The fence of a boring machine is set by hand to the distance between a door's edge and its hinge cups, and at both ends the operator reads its front edge in millimetres against a scale on the supporting bracket. Each bracket has a flat top 250 mm long and 32 mm wide; along it, 15 mm from one long edge, run two 6.6 mm slots whose end centres lie 28 and 103 mm either side of the bracket's middle. An M6 screw comes up through the rear slot into the 40 mm wide fence, which slides on the scale and is clamped down on it, with its front edge 8 to 83 mm behind the bracket's middle. The cups' centre line runs 12 mm ahead of that middle, so the fence's front edge stands 20 to 95 mm from it. The same bracket serves both ends, turned round, and 600 scales are needed a year.

The fence rubs over this scale and is then clamped on it, so printed marks would wear off. I engrave them 0.3 mm deep in 1 mm stainless sheet, and the same laser cuts the outline. The scale needs no coating and is glued to the bracket.

It measures 234 × 28 mm, which stays on the bracket's flat. One slot, 206 mm between end centres, spans both of the bracket's slots. It is 7.6 mm wide, so a scale glued 0.5 mm off line does not narrow the screw's path.

Ticks stand every millimetre along one edge, to 110 mm either side of the middle, which covers the fence edge's 8 to 83 mm. They are 3 mm long, and 4.5, 6 and 8 mm at each 5, 10 and 50 from the cups' centre line. The longest ends 1.7 mm short of the slot. Slot and ticks are symmetrical about the middle, and both halves have figures, so one pattern fits either end.

Long ticks that count from the bracket's middle would put the cups' centre line 12 mm too far from the door's edge. So each tick's length goes by its distance from the middle plus 12 mm, and figures 3 mm high, 20 to 90 at each 10, are engraved across the slot from the ticks on both halves, with their tops away from the middle. They belong to the ticks 8 to 78 mm from the middle, and end 0.5 mm short of them: the fence hides what lies just behind its front edge, and would cover half of a figure centred on its tick. On the half ahead of the middle, which the fence's edge never reaches, the figures stand upside down to the operator.

CAD program (CadQuery, mm):

```python
"""Setback scale. The fence slides on it, and is read against its ticks."""

import cadquery as cq

LABEL_R = 2
PASS_PLAY = 0.5
TICK_PITCH, TICK_W, TICK_DEPTH, TICK_MARGIN, TICK_INSET = 1, 0.25, 0.3, 5, 0.5
TICK_LENGTHS = {50: 8, 10: 6, 5: 4.5, 1: 3}
CUP_LINE = 12  # the cups' centre line runs so far ahead of the bracket's middle
FIGURE_W, FIGURE_H, FIGURE_PITCH, FIGURE_Y, FIGURE_GAP = 1.75, 3, 2.5, -9, 0.5
# Each digit's bars, left upright and right upright, by level: 0 is the foot, 1 the middle, 2 the top
DIGITS = {
    "0": ((0, 2), (0, 2), (0, 2)),
    "2": ((0, 1, 2), (0, 1), (1, 2)),
    "3": ((0, 1, 2), (), (0, 2)),
    "4": ((1,), (1, 2), (0, 2)),
    "5": ((0, 1, 2), (1, 2), (0, 1)),
    "6": ((0, 1, 2), (0, 2), (0, 1)),
    "7": ((2,), (), (0, 2)),
    "8": ((0, 1, 2), (0, 2), (0, 2)),
    "9": ((0, 1, 2), (1, 2), (0, 2)),
}
BRACKET_SLOT = 206
SCALE_W, SCALE_L, SCALE_T = 28, 234, 1
CLEAR = {3: 3.4, 4: 4.5, 5: 5.5, 6: 6.6, 8: 9, 12: 13}


def ticks(length, edge, way):
    """Both ends of each tick along x; they start at y = edge, and are longer at each 5, 10 and 50 from the cups' line."""
    last = int(length / 2 / TICK_MARGIN - 1) * TICK_MARGIN
    return [((x, edge), (x, edge + way * max(long for each, long in TICK_LENGTHS.items() if (abs(x) + CUP_LINE) % each == 0)))
            for x in range(-last, last + 1, TICK_PITCH)]


def engrave(body, lines, top):
    """Cuts lines that run along x or y."""
    cuts = []
    for (x0, y0), (x1, y1) in lines:
        w, h = abs(x1 - x0) or TICK_W, abs(y1 - y0) or TICK_W
        cuts.append(cq.Solid.makeBox(w, h, TICK_DEPTH, cq.Vector((x0 + x1 - w) / 2, (y0 + y1 - h) / 2, top - TICK_DEPTH)))
    return body.cut(cq.Workplane(obj=cq.Compound.makeCompound(cuts)))


def figures():
    """Bars and uprights of the figures on both halves; their tops point away from the middle, and end short of their ticks."""
    step = (FIGURE_H - TICK_W) / 2
    bars, uprights = [], []
    for s in (-1, 1):
        for distance in range(20, 100, 10):
            foot = distance - CUP_LINE - FIGURE_GAP - FIGURE_H
            for k, digit in enumerate(str(distance)):
                levels, *sides = DIGITS[digit]
                left = (k - 0.5) * FIGURE_PITCH - FIGURE_W / 2
                for level in levels:
                    x = s * (foot + level * step + TICK_W / 2)
                    bars.append(((x, FIGURE_Y - s * left), (x, FIGURE_Y - s * (left + FIGURE_W))))
                for across, ends in zip((TICK_W / 2, FIGURE_W - TICK_W / 2), sides):
                    if ends:
                        y = FIGURE_Y - s * (left + across)
                        uprights.append(((s * (foot + ends[0] * step), y), (s * (foot + ends[1] * step + TICK_W), y)))
    return bars, uprights


SCALE_TICKS = ticks(SCALE_L, SCALE_W / 2 - TICK_INSET, -1)
BARS, UPRIGHTS = figures()

slot_w = CLEAR[6] + 2 * PASS_PLAY
scale = (
    cq.Workplane("XY")
    .rect(SCALE_L, SCALE_W)
    .extrude(SCALE_T)
    .edges("|Z")
    .fillet(LABEL_R)
)
slot = cq.Workplane("XY").slot2D(BRACKET_SLOT + slot_w, slot_w).extrude(SCALE_T)

# Bars and uprights overlap at their corners, so they are cut one after the other
marked = engrave(scale.cut(slot), SCALE_TICKS + BARS, SCALE_T)
result = engrave(marked, UPRIGHTS, SCALE_T)
```
